A small camera tilts by 20° up and down in a sheet-metal fork. A servo carries and turns it on one side. This piece is the pivot on the other side.

Zero is the inner face of the camera's cradle, a 2 mm sheet; measure inward from there. An M4 x 8 screw comes through the cradle from outside. The fork's cheek, also 2 mm aluminium sheet, lies between 2 and 4 mm and has an 8.3 mm hole. Both sheets are painted. Behind the cheek there is free room. The piece must turn with the cradle and must not slip out of the cheek.

The load is only about 5 N on bumps. Nobody will oil it, and the air is humid. One per robot, 20 a year.

At 5 N wear is slight, so what counts is a pair that runs dry without rusting or seizing. Brass C360 was chosen because it runs dry and turns cleanly, but it misses that need: in humid air it corrodes the aluminium cheek wherever the paint has worn through, and the oxide can jam the hole. Before the pin is made, its material must change to acetal (POM), with all sizes kept and the M4 screw tightened to only 0.5 N m.

The journal is 8 mm in diameter, with 0.3 mm play in the hole, so the painted sheet doesn't bind if fork and cradle are slightly out of line. It is 5 mm long: 2 mm of gap, 2 mm of cheek and 1 mm of side play.

Behind it a 12 mm head, 4 mm thick, can't pass the hole. The pin goes in from inside the fork, and the cradle's screw then draws it against the cradle, so both turn together. The M4 thread runs through the full 9 mm, and the screw uses 6 of them. Small 0.3 mm chamfers ease it into the hole.

The part in CadQuery (millimetres):

```python
"""Tilt pin. Journal on the side away from the servo; z = 0 is the cradle's inner face, and inward is -z."""

import cadquery as cq

edge = 0.3

result = (
    cq.Workplane("XY", origin=(0, 0, -9))
    .circle(12 / 2)
    .extrude(4)
    .edges("%CIRCLE")
    .chamfer(edge)
    .faces(">Z")
    .workplane()
    .circle(8 / 2)
    .extrude(5)
    .faces(">Z")
    .edges()
    .chamfer(edge)
    .faces(">Z")
    .workplane()
    .hole(4)
)
```
